- Back wall of a site machine's cabinet. It closes the rear end of a folded shell that forms both sides and the roof.
- The shell is 1.52 mm steel, 550 mm wide and 518 mm high outside, with upper corners of 55 mm outside radius. Datum: the middle of its lower edge.
- A frame bar stands directly behind the panel's foot. It has five M4 threads, 13 mm above the datum and 123 mm apart, the middle one on the centre line. Shell and frame are both welded, so the threads can be out by some tenths.
- Four posts on its inner face, at 195 mm left and right and at 220 and 475 mm up, carry about 5.5 kg of electrical equipment.
- Splashes and dust outside; 300 needed each year.

The panel can lap over the shell's end or sit inside it. Inside, its face is flush with the shell's edge, and the outline holds the shell to shape while it is welded. So I cut it to the shell's inner outline: 547 mm wide, 516.5 mm high, with 53.5 mm corner radii.

It is DC01, 1.52 mm thick like the shell, so both edges melt evenly in the weld. A laser cuts outline and holes together and there is nothing to fold. The equipment's 5.5 kg hangs on four spread posts close to the sheet, a light load for a panel welded along three edges and screwed along the fourth.

The five screw holes are 5.5 mm for M4 screws. That gives 0.75 mm of shift in any direction to take up the scatter of the two weldments. Powder coating protects it after welding.

CAD program (build123d, mm):

```python
"""Rear panel."""

from build123d import *

SKIN = 1.52
HALF_W = 275
FRAME_TOP = 300
SKIRT_Z = FRAME_TOP + 13
REAR_SCREWS_X = [123 * k for k in range(-2, 3)]
ROOF_Z, SHOULDER_R = 818, 55
CABINET_H = ROOF_Z - FRAME_TOP
CLEAR = {3: 3.4, 4: 4.5, 5: 5.5, 6: 6.6, 8: 9, 10: 11, 12: 13, 16: 17}


def outline(corners):
    """A sketch through corners (x, y), or (x, y, radius) where one is rounded."""
    with BuildSketch() as sketch:
        Polygon(*[c[:2] for c in corners], align=None)
        for x, y, radius in [c for c in corners if len(c) == 3]:
            fillet(sketch.vertices().sort_by_distance((x, y, 0))[0], radius)
    face = sketch.face()
    return face if face.normal_at().Z > 0 else -face


def holes(points, d):
    with Locations(*points):
        Circle(d / 2, mode=Mode.SUBTRACT)


def end_panel():
    half, top, r = HALF_W - SKIN, CABINET_H - SKIN, SHOULDER_R - SKIN
    return outline([(-half, 0), (half, 0), (half, top, r), (-half, top, r)])


with BuildPart() as panel:
    with BuildSketch():
        add(end_panel())
        holes([(x, SKIRT_Z - FRAME_TOP) for x in REAR_SCREWS_X], CLEAR[5])
    extrude(amount=SKIN)

result = panel.part
```
